Rain must not run into a vehicle through the long seam between its ABS side panel and its roof, which slide past each other as they warm by up to 40 K. The side panel's top band slopes up at 32° and ends 41 mm from its lower crease, measured up the slope, or 39 mm on its underside, as the edge is cut upright; the roof's edge starts there, and a 6 mm foam tape centred 59 mm up the slope is to seal against the roof's inside. Two panel screws 1,195 mm apart, about 25 mm from the seam's front end and 125 mm from its rear end, are driven from above and need 10 mm of free room round their centres, and 40 pieces are needed a year.

The seam needs a ledge that is fixed to one panel and only touches the other through the tape. A flat strip bonded under the side panel does that, and the roof stays free to slide.

It is ABS like the panel. Over 1,330 mm and 40 K it grows by about 4.3 mm, and the panel grows with it, so the bond isn't sheared. An aluminium strip would grow by only about 1.2 mm.

The strip is 45 mm wide and 3 mm thick. It lies from 18 to 63 mm up the slope: 21 mm are bonded under the panel, and 24 mm stand out beyond its underside, beneath the roof. The tape takes 56 to 62 mm, which leaves 1 mm at the edge.

A strip that ends 15 mm short of each screw's centre can be bonded before the panel is screwed on. But it leaves about 40 mm of the seam open in front and 140 mm at the rear, and rain runs in there. So the strip is 1,330 mm long and runs on past both screws, to about 5 mm from the seam's front end and 10 mm from its rear end, which leaves it room to grow. It is bedded in silicone after the screws are driven and before the roof goes on, so the driver still gets in, and it is clamped tight to the panel until the silicone has set. Silicone also fills the room at both ends, and the tape, cut to 1,345 mm, runs on over it to the ends of the seam. The strip covers the screws, so it is cut out again when the panel has to come off. The section is constant and has no holes, so it is simply sawn to length from ABS strip, and one piece fits either side of the vehicle.

The part in FreeCAD (millimetres):

```python
"""Flank lap. It is bonded under the flank's top band, on z = 0, and reaches up along y under the roof's edge."""

import FreeCAD as App
import Part
from FreeCAD import Vector

WALL = 3
FLANK_LAP_X = (-600, 730)  # past both of the flank's upper screws, so it is bonded after they are driven
FLANK_LAP = (18, 63)

length = FLANK_LAP_X[1] - FLANK_LAP_X[0]
width = FLANK_LAP[1] - FLANK_LAP[0]

lap = Part.makeBox(length, width, WALL, Vector(-length / 2, FLANK_LAP[0], -WALL))

result = lap
Part.show(result)
```
